- Protects the wires where they leave the inner end of a drone's carbon arm, and leads that end into its clamps.
- Arm: tube of 25 mm outside and 20 mm bore, cut square.
- Clamps: split, 25 mm bore, with mouths opened to 27 mm. They are slack but may sag when the arm is pushed in.
- Wires: two of 2.5 mm and a signal pair. Their plug, 10.2 x 5.2 mm in section, must pass after the part is fitted.
- The part may stand up to 6 mm out of the tube and must not be wider than it.
- Load: hand force only.
- 800 a year.

One small ring can do both jobs, and neither loads it much, so I print it in PA12. Nylon is kind to wire insulation, and 800 a year don't call for a mould.

A 19.5 mm spigot goes 6 mm into the 20 mm bore and is bonded there. Outside, a collar of 24.5 mm stops against the tube's cut end. It lies 0.25 mm inside the tube's surface all round, so it can't catch in the clamps.

From the collar a nose tapers to 20 mm and ends 5 mm from the tube. It enters a sagging clamp half well inside its edge, and lifts it as the arm moves in.

The bore is 16 mm. The plug measures 11.4 mm across its corners and passes freely. A 0.5 mm chamfer rounds off the mouth where the wires bend away, and the spigot keeps a wall of 1.75 mm.

The model, in FreeCAD:

```python
"""Tube bush. Guards the harness at the arm's inner end; its nose opens the slack clamps"""

import FreeCAD as App
import Part
from FreeCAD import Vector

LEAD_IN = 0.5
PRINT_PLAY = 0.5
TUBE_D = 25
ARM_WALL = 2.5
ARM_BORE = TUBE_D - 2 * ARM_WALL
TUBE_BUSH_D, TUBE_BUSH_TIP_D, TUBE_BUSH_NOSE, TUBE_BUSH_DEPTH, TUBE_BUSH_BORE = 24.5, 20, 5, 6, 16


def section(*points):
    """Half the section of a round piece, from (diameter, z) corners."""
    corners = [Vector(d / 2, 0, z) for d, z in points]
    return Part.Face(Part.makePolygon(corners + corners[:1]))


d = ARM_BORE - PRINT_PLAY
half = section((TUBE_BUSH_BORE + 2 * LEAD_IN, -TUBE_BUSH_NOSE), (TUBE_BUSH_TIP_D, -TUBE_BUSH_NOSE), (TUBE_BUSH_D, -LEAD_IN), (TUBE_BUSH_D, 0), (d, 0),
               (d, TUBE_BUSH_DEPTH - LEAD_IN), (d - 2 * LEAD_IN, TUBE_BUSH_DEPTH), (TUBE_BUSH_BORE, TUBE_BUSH_DEPTH), (TUBE_BUSH_BORE, LEAD_IN - TUBE_BUSH_NOSE))
bush = half.revolve(Vector(0, 0, 0), Vector(0, 0, 1), 360)

result = bush
Part.show(result)
```
